A small rolling toy is driven by an upright shaft that ends above its wheel axle. Design the gear that sits on the axle and takes the drive from the shaft's pinion, slowing it by 12 to 20.

- Datum: the point where the shaft's axis crosses the axle's.
- Pinion: acetal, module 0.5, 12 teeth, shifted +0.3, from 3.4 to 7.2 mm above the datum.
- Axle: 2 mm steel, plain bright wire. The gear must turn with it.
- Beside the gear, a fixed rib crosses the axle with its face 7.3 mm from the datum. It can take end thrust.
- The housing's floor is 6.3 mm below the axle.
- Torque on the axle reaches 20 mN m, when a tyre slips, at speeds up to about 130 rpm.
- The gear runs in silicone grease. Yearly need: 200,000.

The axes cross at a right angle, so I use a crown gear: 20 face teeth that mesh with the plain pinion. Unlike a bevel pair, it does not mind exactly how high the pinion sits. It is moulded in nylon to run against acetal.

The teeth lie between 4.7 and 5.9 mm from the axle, within the pinion's length. Their disc is 1.2 mm thick and 12 mm across, which clears the floor by 0.3 mm. At 20 mN m the teeth carry about 20/5.3 = 3.8 N.

The flanks lean 26° at that radius, so that force also pushes the gear away from the pinion, by about 3.8 × tan 26° = 1.9 N. A hub 5 mm across and 2.2 mm long therefore reaches back to within 0.1 mm of the rib, which keeps the teeth in mesh.

The bore is 1.95 mm, a press fit on the plain axle, over 3.4 mm of hub and disc together. Each end has a lead-in, which leaves 2.8 mm to grip. In nylon that has taken up moisture from the air, with a modulus of 1000 MPa, the 0.05 mm of interference gives a pressure of 0.025 × 1000/1.78 = 14 MPa. At a friction of 0.2 that holds 0.2 × 14 × π × 2²/2 × 2.8 = 49 mN m.

Once the nylon has relaxed to about 400 MPa, the fit on plain wire holds only about 20 mN m, which leaves no reserve when a tyre slips. I therefore ask the axle's designer for a straight knurl under the gear: 12 ridges, 2.1 mm across, reaching from 4 to 7 mm from the datum. That ends 0.3 mm short of the rib.

The ridges stand 0.05 mm above the wire and sink into the bore. At 20 mN m they carry 20 N at a radius of 1 mm, on 12 × 0.05 × 2.8 = 1.7 mm² of nylon. That is 12 MPa, where moist nylon yields at about 40 MPa, so on a knurled axle the gear turns with it even when the fit has relaxed. The axle in the brief is still plain, and the model shows only the gear: the axle must get this knurl before the gear is made.

CAD program (build123d, mm):

```python
"""Axle crown. z runs along the axle toward the shaft; z = 0 is the back of the disc, 4.97 mm from the datum."""

import math
from build123d import *

RIB_DRAFT = math.tan(math.radians(0.6))
PRESS_BORE = 1.95  # on 2 mm wire, which must still get a straight knurl 2.1 across under the gear
WHEEL_HUB = (5, 5.9)
AXLE_RIBS, AXLE_RIB = (8, 15.7), (1.4, 4)  # x; thickness and half width
MODULE = 0.5
SHIFT = 0.3
END_PLAY = 0.1  # behind the axle's crown, which the teeth push out of mesh
CROWN_TEETH = 32
TURRET_TEETH = 12
AXLE_TEETH = 20
CROWN_TOOTH = {CROWN_TEETH: ((7.4, 0.8, 0.36), (8, 1.2, 0.47), (8.8, 1.5, 0.38)),
               AXLE_TEETH: ((4.7, 0.83, 0.3), (5.2, 1.38, 0.44), (5.9, 1.6, 0.26))}
CROWN_ROOT, CROWN_TIP, CROWN_DISC = 0.62, 0.4, 1.2  # below and above the pitch plane


def rounded(points, plane=Plane.XY):
    """A polygon; a third number rounds that corner."""
    with BuildSketch() as sketch:
        Polygon(*[p[:2] for p in points], align=None)
        for x, y, radius in (p for p in points if len(p) == 3):
            fillet(sketch.vertices().sort_by_distance((x, y, 0))[0], radius)
    return plane * sketch.sketch.face()


def turned(profile, plane=Plane.XY):
    """A profile of radius and height, turned about the plane's normal."""
    return plane * Solid.revolve(rounded(profile, Plane.XZ), 360, Axis.Z)


def pillar(x, y, z0, z1, d, draft=RIB_DRAFT):
    """A round pillar along z, d across at z0 and wider toward z1."""
    plane = Plane((x, y, z0), (0.6, 0.8, 0), (0, 0, z1 - z0))
    return Solid.make_cone(d / 2, d / 2 + draft * abs(z1 - z0), abs(z1 - z0), plane) if draft else Solid.make_cylinder(d / 2, abs(z1 - z0),
                                                                                                                       plane)


def crown(teeth, z):
    """A disc that stands on z, with face teeth on top, the first on +x."""
    root, stations = z + CROWN_DISC, CROWN_TOOTH[teeth]
    tip = root + CROWN_ROOT + CROWN_TIP
    tooth = Solid.make_loft([Wire.make_polygon([(r, -foot / 2, root), (r, foot / 2, root), (r, top / 2, tip), (r, -top / 2, tip)])
                             for r, foot, top in stations], ruled=True)
    return [pillar(0, 0, z, root, 2 * stations[-1][0] + 0.16, 0), *(Rot(0, 0, 360 * k / teeth) * tooth for k in range(teeth))]


AXLE_CROWN_X = MODULE * (TURRET_TEETH / 2 + SHIFT) + CROWN_ROOT + CROWN_DISC  # the back of the disc, from the shaft's axis
AXLE_CROWN_HUB = AXLE_RIBS[0] - AXLE_RIB[0] / 2 - END_PLAY - AXLE_CROWN_X
parts = [*crown(AXLE_TEETH, 0), pillar(0, 0, -AXLE_CROWN_HUB, 0.5, WHEEL_HUB[0])]
bore = PRESS_BORE
z0 = -AXLE_CROWN_HUB
z1 = CROWN_DISC
wells = ()

r = bore / 2
with BuildPart() as one:
    add(parts)
    add([turned(((0, z0), (r + 0.2, z0), (r, z0 + 0.3), (r, z1 - 0.3), (r + 0.2, z1), (0, z1))), *wells], mode=Mode.SUBTRACT)

result = one.part
```
